- Supports the free end of a ball screw in a robot's sliding arm, and carries the rubber buffer that ends the outward stroke.
- Datum: screw axis y = 0, z = 0; end of its thread x = 0, the thread lying at positive x.
- Bearing 686: 13 mm outside, 5 mm wide, from x = -11 to -6. The screw floats in it.
- Top plate: underside at z = 18, M3 screws at x = -5.5, y = ±11.
- Folded housing: 32.6 mm wide inside, floor at z = -16.5, M3 screw at x = -5.5, y = 0. A 3 mm lead runs in a bottom corner.
- Buffer: polyurethane rubber of 90 Shore A, 5 mm in diameter, 8 mm high, 3 mm stem, at y = -11, z = 0. A fixed arm comes to x = 12 at the end of the stroke; other parts collide when it reaches x = 10.
- Drive force 120 N at most.
- 100 a year.

The buffer must touch after the stroke ends at 12 mm and before the collision at 10 mm. On the flat face an 8 mm buffer would be too short. On a boss 3.5 mm high it would meet the arm at 11.5 mm. That would leave it 1.5 mm to give, which is too little: at 120 N it bears 6.1 MPa, and with a modulus near 21 MPa it gives by about a quarter of its height, 2 mm, so the other parts would still collide at full drive force. A boss 7.5 mm high is therefore left standing on the face, and the buffer's free end is cut off to leave 4 mm. It still meets the arm at 11.5 mm, but gives by only about 1 mm, and so stops the arm near 10.5 mm, 0.5 mm before the collision.

The block is 11 mm thick. Its bearing is pressed in from the outer side against a shoulder, and an 11 mm hole lets the screw's end through.

The upper part is 30 mm wide for the two M3 screws of the top plate. Below the bearing it tapers to a foot 14 mm wide, which reaches the housing's floor and takes its screw. The lead passes beside the foot.

Loads are small, so 6061 will do. It is milled from plate, with the seat bored, in two set-ups; its threads are tapped in a jig.

The model, in build123d:

```python
"""Tail bearer. The brief's datum lies at x = 66, y = 0, z = -179 here; the axes point the same way."""

from typing import NamedTuple
from build123d import *

SHEET = 1.52
SCREW_L = 115
THRUST_T = 11.5  # thickness of the other bearer, at the screw's driven end
TAIL_GAP = 6
SLIDE_Z = -155
SLIDE_T = 6
SLIDE_UNDER = SLIDE_Z - SLIDE_T
SLIDE_AXIS_Z = -179
SLIDE_SHOULDER_X = 181
BEARER_W, BEARER_WAIST, BEARER_FOOT, TAIL_T, BEARER_SIDE = 30, -188, 14, 11, 11
BUFFER_BOSS_D, BUFFER_BOSS_H = 7, 7.5  # brings the buffer, cut to 4 high, to the fixed arm before other parts collide
TROUGH_Z = -197
PITCH = {2: 0.4, 3: 0.5, 4: 0.7, 5: 0.8, 6: 1, 10: 1.5}
BUTTON = "ISO7380"
SUNK = "ISO10642"
BEARINGS = {"686": (6, 13, 5, 8.2), "688": (8, 16, 5, 10.6), "698": (8, 19, 6, 11.5)}  # bore, outside, width, inner ring
BEARING_SEATS = {size: outside - 0.01 for size, (_, outside, _, _) in BEARINGS.items()}  # N7: the outer rings are pressed in
BUFFER_STEM = 3
LEAD_IN = 0.3
UP = (0, 0, 1)
DOWN = (0, 0, -1)
OUT = (1, 0, 0)
IN = (-1, 0, 0)
HANGING = (Align.CENTER, Align.CENTER, Align.MAX)
CUT = Mode.SUBTRACT
SIDES = (1, -1)


def at(x, y, z, way=UP):
    """A place whose z axis points along way."""
    return Location(Plane((x, y, z), x_dir=(0, 1, 0) if way[0] else (1, 0, 0), z_dir=way))


def within(frames, places):
    return [frame * place for frame in frames for place in places]


class Screws(NamedTuple):
    """A set of like screws. Each place lies under a head and points to it; grip is the thickness that is clamped."""
    kind: str
    m: int
    length: float
    grip: float
    places: list

    def within(self, frames):
        return self._replace(places=within(frames, self.places))


TAIL_X = SLIDE_SHOULDER_X - SCREW_L
TAIL_SCREWS = Screws(SUNK, 3, 12, SLIDE_T + 1, [at(TAIL_X - TAIL_T / 2, side * BEARER_SIDE, SLIDE_Z + 1) for side in SIDES])
TROUGH_SCREWS = Screws(BUTTON, 3, 6, SHEET, [at(x, 0, TROUGH_Z, DOWN) for x in (TAIL_X - TAIL_T / 2, SLIDE_SHOULDER_X + THRUST_T / 2)])
SLIDE_BUFFERS = [at(TAIL_X + BUFFER_BOSS_H, -BEARER_SIDE, SLIDE_AXIS_Z, OUT), at(SLIDE_SHOULDER_X, -BEARER_SIDE, SLIDE_AXIS_Z, IN)]


def outline(corners):
    """A sketch through corners (a, b), or (a, b, radius) where they are rounded."""
    with BuildSketch(mode=Mode.PRIVATE) as sketch:
        with BuildLine():
            Polyline([c[:2] for c in corners], close=True)
        make_face()
        for a, b, r in (c for c in corners if len(c) > 2):
            fillet(sketch.vertices().sort_by_distance((a, b, 0))[0], r)
    return sketch.sketch


def along_x(sketch, x0, x1, mode=Mode.ADD):
    """The sketch lies in y and z."""
    extrude(Plane.YZ.offset(x0) * sketch, x1 - x0, dir=OUT, mode=mode)


def pegs(places, d, start, end, mode=Mode.ADD):
    """Cylinders from start to end below each place."""
    with Locations(*within(places, [Pos(0, 0, -start)])):
        Cylinder(d / 2, end - start, align=HANGING, mode=mode)


def holes(places, d, start, end):
    pegs(places, d, start, end, CUT)


def countersinks(places, d, depth):
    with Locations(*places):
        Cone(d / 2 - depth, d / 2, depth, align=HANGING, mode=CUT)


def seats(places, d, depth):
    """Bores that fit, with a lead-in."""
    holes(places, d, 0, depth)
    countersinks(places, d + 2 * LEAD_IN, LEAD_IN)


def threads(places, m, start, end):
    """Blind tapped holes: the drill goes two pitches past the thread."""
    holes(places, m, start, end)
    holes(places, m - PITCH[m], end, end + 2 * PITCH[m])


def tapped(screws, right_through=0):
    if right_through:
        holes(screws.places, screws.m, screws.grip - 0.3, screws.grip + right_through + 0.3)
    else:
        holes(screws.places, screws.m, screws.grip - 0.3, screws.grip)
        threads(screws.places, screws.m, screws.grip, screws.length + 2 * PITCH[screws.m])


def tail_seat(place, thread_end):
    """The tail bearing is pressed in from outside, against a shoulder."""
    seats([place], BEARING_SEATS["686"], thread_end - TAIL_GAP)
    holes([place], 11, 0, thread_end)


def bearer_section():
    """The bearers of the slide's screw; cables pass beside the foot."""
    half, foot, floor = BEARER_W / 2, BEARER_FOOT / 2, TROUGH_Z + SHEET
    return outline([(half, SLIDE_UNDER), (-half, SLIDE_UNDER), (-half, BEARER_WAIST + 3, 1), (-foot, floor), (foot, floor), (half, BEARER_WAIST + 3, 1)])


with BuildPart() as bearer:
    along_x(bearer_section(), TAIL_X - TAIL_T, TAIL_X)
    pegs(SLIDE_BUFFERS[:1], BUFFER_BOSS_D, 0, BUFFER_BOSS_H)
    tail_seat(at(TAIL_X - TAIL_T, 0, SLIDE_AXIS_Z, IN), TAIL_T)
    tapped(TAIL_SCREWS)
    tapped(TROUGH_SCREWS)
    holes(SLIDE_BUFFERS[:1], BUFFER_STEM + 0.1, 0, 5)

result = bearer.part
```
